- A small circuit board is screwed to a plastic deck on a robot. These pieces hold it off the deck, one at each corner.
- Board: 72 x 36 x 1.6 mm, with 3.2 mm holes 5 mm in from its edges.
- Solder joints stand up to 3 mm out of its underside. Tracks and joints keep 4 mm away from each hole's centre.
- Deck: 5 mm thick, with 3.4 mm holes.
- An M3 screw runs through board, piece and deck into a lock nut, tightened to about 300 N.
- The robot is hit and shaken in play.
- Datum for height: the deck's top.
- Four a year.

The piece touches a live board, but the nearest tracks lie 1 mm outside it, so a metal sleeve would clear them too. An insulating one leaves less bare metal for a stray strand of wire to touch. Acetal does that and turns cleanly.

It is 5 mm high, which leaves 2 mm under the longest solder joint and keeps the board low. The outside is 6 mm, inside the 4 mm radius that the tracks leave free. The 3.2 mm bore fits the M3 screw.

With 0.2 mm chamfers, the end on the deck's 3.4 mm hole keeps about 16 mm² of contact, so 300 N presses with 19 MPa, which acetal bears without much creep. The pieces are turned, drilled and parted off one bar.

The model, in CadQuery:

```python
"""IR standoff."""

import cadquery as cq

IR_SPACER = 5
bore = 3.2
diameter = 6
chamfer = 0.2

result = (
    cq.Workplane("XY")
    .circle(diameter / 2)
    .extrude(IR_SPACER)
    .edges("%CIRCLE")
    .chamfer(chamfer)
    .faces(">Z")
    .workplane()
    .hole(bore)
)
```
